- Job: guide a ball nut inside a tube of 40 mm bore, lead grease to it, and meet the end buffers.
- Datum: the nut's tail face. The nut is 32.5 mm across up to a shoulder at 30 mm; its M26 nose goes on from there into a hollow rod of 32 mm, which screws up towards the shoulder.
- Two split plastic rings run in the tube: 36.8 mm bore, 39.9 mm outside, 6 mm wide.
- The nut's grease hole, with a 4 mm mouth for a spanner pin, is at 16.5 mm. With the rod retracted, the tube's 6 mm grease port is at 18.5 mm.
- The buffers, 33 to 39 mm across, meet it at 3.4 mm and at 31.5 mm.
- Load: 2,066 N of thrust through the joint; about 3.5 kN from a buffer.
- 300 a year, regreased in service, in dusty halls.

This sleeve is turned from free-cutting steel bar. An inner flange, 1.5 mm thick, is clamped between the nut's shoulder and the rod, so the carrier needs no fastener of its own. A buffer blow shears that flange over π x 32.6 x 1.5 = 154 mm², which gives 23 MPa at 3.5 kN.

The outside is 38.5 mm, clear of the tube, so that only the plastic rings touch it. Their grooves are 6.1 mm wide and leave 2.1 mm of wall over the nut.

The grooves start at 5.5 and 21.5 mm. Between them lies a chamber 9.9 mm long, which spans both the tube's port and the nut's hole. Grease can run round it and in through a 4.5 mm cross hole. The same hole passes a spanner's pin, which holds the nut while the rod is screwed on.

CAD program (CadQuery, mm):

```python
"""Nut carrier. Grease runs round it between the two wear rings, and through the cross hole into the ball nut.
A pin spanner holds the nut through that hole while the push rod is screwed on."""

import cadquery as cq

STROKE, DRAWN_OUT, OVERTRAVEL = 120, 15, 4
EDGE = 0.5
CLEAR = {2: 2.4, 3: 3.2, 4: 4.5, 6: 6.6, 10: 11}
PLATE_T = 15
THRUST_BEARING = (12, 32, 15.9)
SEAT_LIP_T = 2
NUT_D = 32.5
NUT_L = 30
NOSE_D = 26
SPANNER_PIN_D = 4
SPANNER_PIN_AT = 16.5
CARRIER_D, CARRIER_T, WEAR_RING, WEAR_RINGS_AT = 38.5, 1.5, (36.8, 39.9, 6), (5.5, 21.5)
BUFFER = (33, 39, 6)  # 90 Shore A
SHOULDER_Y = THRUST_BEARING[2] - PLATE_T
LIP_Y = SHOULDER_Y + SEAT_LIP_T
BLOCK_Y = 185
GLAND_L = 14
CARRIER_Y = LIP_Y + BUFFER[2] + OVERTRAVEL + DRAWN_OUT
ROD_Y = BLOCK_Y - GLAND_L - BUFFER[2] - OVERTRAVEL - STROKE + DRAWN_OUT
NUT_Y = ROD_Y - CARRIER_T - NUT_L
CARRIER_AT = CARRIER_Y - NUT_Y  # the nut's tail stands out of the carrier, and enters the rear buffer


def groove(d, groove_d, start, width):
    return cq.Workplane("XY", origin=(0, 0, start)).circle(d / 2 + 1).circle(groove_d / 2).extrude(width)


carrier = (
    cq.Workplane("XY", origin=(0, 0, CARRIER_AT))
    .circle(CARRIER_D / 2)
    .extrude(NUT_L + CARRIER_T - CARRIER_AT)
    .faces(">Z").edges().chamfer(EDGE)
    .faces("<Z").workplane()
    .cboreHole(NOSE_D + 0.5, NUT_D + 0.1, NUT_L - CARRIER_AT)
    .faces("<Z").edges().chamfer(0.3)
)

for start in WEAR_RINGS_AT:
    carrier = carrier.cut(groove(CARRIER_D, WEAR_RING[0], start, WEAR_RING[2] + 0.1))

spanner_hole = (
    cq.Workplane("YZ", origin=(0, 0, SPANNER_PIN_AT))
    .circle(CLEAR[SPANNER_PIN_D] / 2)
    .extrude(CARRIER_D)
)

result = carrier.cut(spanner_hole)
```
